- Datum: centre of the ear, joint plane y = 0, +x toward the middle of the head, +y back, z up. All mm.
- Purpose: rear half of a toy bear's right ear, and the half by which the ear is fixed to the head.
- Head socket: x −0.88 to 11.28, y ±3.68, floor at z −11.2; from x 3.88 outward it goes down to z −18.6.
- Head surface: a dome that falls away outward under the ear; the ear's root follows it with a gap of about 0.05.
- A 2.6 × 8 tapping screw comes up at x 8, y 0, its head seated at z −13.
- Front half: rim radius 15.8, with a lip 0.75 wide from radius 14.3 that stands 0.35 behind the joint plane, plus a 0.35 ridge to be melted. Its tongue plate fills y −3.6 to −2.3, and a web on it, x −0.8 to 2.2 and z −18.2 to −3.2, also stands 0.35 behind the joint plane, with a 0.35 ridge to be melted. It has bores of 1.7, 2.4 deep, at (4.25, 7.36) and (−4.25, −7.36).
- 90 N pushes backward near the tip, at (−8.5, 9.7).
- 50,000 pieces a year, dropped and tugged by small children.

The tug of 90 N has to reach one screw and a socket, so this half carries the structure. It is moulded in ABS, which welds to an ABS front.

A stem 6.4 × 4.6 stands in the tongue and takes the screw in a 2.05 bore, 7 deep. The screw bites over 8 − 1.8 = 6.2. The bore runs across the mould's draw and needs a sliding core. Above it the stem is hollowed, to avoid a thick lump.

Two ribs, 1.3 thick, run from the stem to the rim and spread the load over the ear's 1.5 wall. The rim's step is 0.45 deep for a lip of 0.35, which leaves a 0.1 seam for the melt. A web beside the stem gives a second weld, low in the tongue. Two pins of about 1.6 locate the front half.

CAD program (build123d, mm):

```python
"""Right ear back."""

import functools
import math
from build123d import *

def sin(degrees):
    return math.sin(math.radians(degrees))


def cos(degrees):
    return math.cos(math.radians(degrees))


def tan(degrees):
    return math.tan(math.radians(degrees))


def toward(start, distance, angle):
    return start[0] + distance * cos(angle), start[1] + distance * sin(angle)


DRAFT, DEEP_DRAFT = 0.5, 0.75
BIG_L = 8
BIG_PILOT = 2.05
RIM_Z, CROWN_Z, CROWN_Y = 4.3, 54.2, -3
GUIDE_Z = (RIM_Z, 19, 25, 40, 51, CROWN_Z, CROWN_Z)
GUIDE_SIDE = (51.4, 51, 52, 44, 36, 17, 0)
GUIDE_NOSE = (-66, -65.6, -64, -61, -47, -35, CROWN_Y)
GUIDE_TAIL = (60, 59.6, 55, 57, 55, 23, CROWN_Y)
FULLNESS, EGG = 0.03, 0.08
EAR_X, EAR_Y, EAR_Z, EAR_R, EAR_HALF, EAR_FULLNESS = 39, -23.5, 44.2, 15.8, 4.8, 0.69
EAR_WALL, EAR_GAP = 1.5, 0.05
TONGUE_IN, TONGUE_STEP, TONGUE_OUT, TONGUE_FOOT, TONGUE_TOE = 27.8, 35.2, 39.8, 33, 26  # a stepped tongue of both halves, which stands in a socket of the shell
TONGUE_T = 7.2
TONGUE_LEAD = 0.4
SOCKET_FLOOR = 1.8
STEM_W, STEM_T, STEM_TOP, WEB_W, WEB_TOP = 6.4, 4.6, 46.8, 3, 41  # in the tongue: the stem that takes the screw, and a web on which the halves are welded
STEM_X, STEM_SEAT = TONGUE_IN + STEM_W / 2, TONGUE_FOOT - SOCKET_FLOOR
PILOT_TOP = STEM_SEAT + BIG_L + 0.8
WELD_LIP_W = 0.75
WELD_LIP_H = 0.35
WELD_SEAM = 0.1
EAR_PINS, EAR_PIN_D = [toward((0, 0), 8.5, angle) for angle in (120, -60)], 1.6
EAR_RIBS, EAR_RIB_T = [((-6, 0.8), 48), ((-6, -0.9), 10)], 1.3  # from the stem to the rim: start and angle


def post(d, x, y, z0, z1, draft=DRAFT):
    plane, height = Plane((x, y, z0), z_dir=(0, 0, z1 - z0)), abs(z1 - z0)
    return Solid.make_cone(d / 2, d / 2 - height * tan(draft), height, plane) if draft else Solid.make_cylinder(d / 2, height, plane)


def prism(sketch, z0, z1, draft=DRAFT):
    solid = Solid.extrude(sketch.face(), (0, 0, abs(z1 - z0)))
    if draft:
        solid = solid.draft([face for face in solid.faces() if face.bounding_box().size.Z > 0.01], Plane.XY, draft)
    return Pos(0, 0, z0) * (solid if z1 > z0 else solid.mirror(Plane.XY))


def oblong(x0, x1, y0, y1, r=0):
    with BuildSketch() as sketch:
        with Locations(((x0 + x1) / 2, (y0 + y1) / 2)):
            RectangleRounded(abs(x1 - x0), abs(y1 - y0), r) if r else Rectangle(abs(x1 - x0), abs(y1 - y0))
    return sketch.sketch


def rib(x0, x1, y0, y1, z0, z1, r=0, draft=DRAFT):
    return prism(oblong(x0, x1, y0, y1, r), z0, z1, draft)


def polygon(corners, r=0):
    with BuildSketch() as sketch:
        with BuildLine():
            Polyline(corners, close=True)
        make_face()
        if r:
            fillet(sketch.vertices(), r)
    return sketch.sketch


def guide(poles, t):
    n = len(poles) - 1
    return sum(math.comb(n, i) * t**i * (1 - t) ** (n - i) * pole for i, pole in enumerate(poles))


def plan_point(angle, inset, t=0.0):
    """A point of the shell's level section at t along the guides (0 at the rim, 1 at the crown), inset from the outside."""
    nose, tail = guide(GUIDE_NOSE, t), guide(GUIDE_TAIL, t)
    across = guide(GUIDE_SIDE, t) * (1 - inset / GUIDE_SIDE[0])
    along = (tail - nose) * (0.5 - inset / (GUIDE_TAIL[0] - GUIDE_NOSE[0]))
    full = 1 + FULLNESS * sin(2 * angle) ** 2
    return across * full * cos(angle) * (1 + EGG * sin(angle)), (nose + tail) / 2 + along * full * sin(angle)


def plan(inset, t=0.0, z=None):
    if z is None:
        z = RIM_Z + (guide(GUIDE_Z, t) - RIM_Z) * (1 - inset / (CROWN_Z - RIM_Z))
    points = [Vector(*plan_point(angle, inset, t), z) for angle in range(90, 450, 15)]
    return Wire([Edge.make_spline(points, periodic=True, parameters=list(range(len(points) + 1)))])


@functools.cache
def dome(inset=0.0):
    """The solid dome. Its last section lies just short of the crown."""
    return Solid.make_loft([plan(inset, 0.985 * k / 14) for k in range(15)])


def pebble(inset, way):
    """Half of the ear's full round: the front for way = -1, the back for 1."""
    r, half = EAR_R - inset, way * (EAR_HALF - inset)
    with BuildPart() as body:
        with BuildSketch():
            with BuildLine():
                Bezier((0, half), (EAR_FULLNESS * r, half), (r, EAR_FULLNESS * half), (r, 0))
                Polyline((r, 0), (0, 0), (0, half))
            make_face()
        revolve(axis=Axis.Y)
    return body.part.rotate(Axis.Y, 135)


def head_under_ear():
    return Pos(-EAR_X, -EAR_Y, -EAR_Z) * dome(-EAR_GAP)


def ear_prism(corners, y0, y1, draft=DEEP_DRAFT):
    """corners: (x, z) in the product."""
    return Plane.XZ * prism(polygon([(x - EAR_X, z - EAR_Z) for x, z in corners]), -y0, -y1, draft)


def tongue(y0, y1):
    return ear_prism([(TONGUE_IN, TONGUE_FOOT), (TONGUE_STEP, TONGUE_FOOT), (TONGUE_STEP, TONGUE_TOE), (TONGUE_OUT, TONGUE_TOE), (TONGUE_OUT, WEB_TOP), (TONGUE_IN + STEM_W, STEM_TOP), (TONGUE_IN, STEM_TOP)], y0, y1, 0)


def tongue_plate(way):
    """One face of the tongue, which runs up into the ear's wall; its feet have a lead-in."""
    plate = tongue(way * STEM_T / 2, way * TONGUE_T / 2)
    outer = plate.faces().sort_by(Axis.Y)[-1 if way > 0 else 0]
    return plate.chamfer(TONGUE_LEAD, None, [edge for edge in outer.edges().filter_by(Axis.X) if edge.center().Z < WEB_TOP - EAR_Z])


def stem(y0, y1, draft=DEEP_DRAFT):
    return ear_prism([(TONGUE_IN, TONGUE_FOOT), (TONGUE_IN + STEM_W, TONGUE_FOOT), (TONGUE_IN + STEM_W, STEM_TOP), (TONGUE_IN, STEM_TOP)], y0, y1, draft)


def web(y0, y1, draft=DEEP_DRAFT):
    return ear_prism([(TONGUE_OUT - WEB_W, TONGUE_TOE), (TONGUE_OUT, TONGUE_TOE), (TONGUE_OUT, WEB_TOP), (TONGUE_OUT - WEB_W, WEB_TOP)], y0, y1, draft)


def rim_ring(section):
    """section: (r, y), turned about the ear's axis."""
    with BuildPart() as ring:
        with BuildSketch():
            add(polygon(section))
        revolve(axis=Axis.Y)
    return ring.part.rotate(Axis.Y, 135)


def ear_ribs():
    """They reach from the back wall into the front half, and spread the tongue's load over the ear"""
    ribs = [Plane.XZ * Location(start, angle) * rib(0, 2 * EAR_R, -EAR_RIB_T / 2, EAR_RIB_T / 2, -EAR_HALF, STEM_T / 2, draft=DEEP_DRAFT) for start, angle in EAR_RIBS]
    return ribs[0].fuse(*ribs[1:]) & pebble(EAR_WALL - 0.1, 1).fuse(pebble(EAR_WALL + 0.2, -1))


def stem_pilot(foot=TONGUE_FOOT):
    return post(BIG_PILOT, STEM_X - EAR_X, 0, foot - EAR_Z, PILOT_TOP - EAR_Z, 0)


@functools.cache
def make_left_ear_back():
    inner, floor = EAR_R - EAR_WALL, WELD_LIP_H + WELD_SEAM
    with BuildPart() as ear:
        add(pebble(0, 1))
        add(pebble(EAR_WALL, 1), mode=Mode.SUBTRACT)
        add(ear_ribs())
        # the step that takes the front half's lip, and room for its web
        add(rim_ring([(inner - 0.3, -STEM_T), (inner + WELD_LIP_W + 0.05, -STEM_T), (inner + WELD_LIP_W + 0.05, floor), (inner - 0.3, floor)]), mode=Mode.SUBTRACT)
        add(ear_prism([(x + 0.15 * a, z + 0.15 * b) for x, a, z, b in ((TONGUE_OUT - WEB_W, -1, TONGUE_TOE, -1), (TONGUE_OUT, 1, TONGUE_TOE, -1), (TONGUE_OUT, 1, WEB_TOP, 1), (TONGUE_OUT - WEB_W, -1, WEB_TOP, 1))], floor, -STEM_T, 0), mode=Mode.SUBTRACT)
        add(head_under_ear(), mode=Mode.SUBTRACT)
        # its share of the tongue, with the stem that takes the screw
        add([tongue_plate(1), stem(STEM_T / 2, -STEM_T / 2), web(STEM_T / 2, floor)])
        add(stem_pilot(), mode=Mode.SUBTRACT)
        hollow = [(STEM_X + way * (STEM_W / 2 - EAR_WALL), z) for way, z in ((-1, PILOT_TOP + EAR_WALL), (1, PILOT_TOP + EAR_WALL), (1, STEM_TOP - EAR_WALL), (-1, STEM_TOP - EAR_WALL))]
        add(ear_prism(hollow, -STEM_T / 2, STEM_T / 2), mode=Mode.SUBTRACT)
        add([Plane.XZ * post(EAR_PIN_D + 0.08, x, z, -(EAR_HALF - EAR_WALL + 0.1), 2) for x, z in EAR_PINS])
    return ear.part


with BuildPart() as ear:
    add(make_left_ear_back())
    mirror(about=Plane.YZ, mode=Mode.REPLACE)

result = ear.part
```
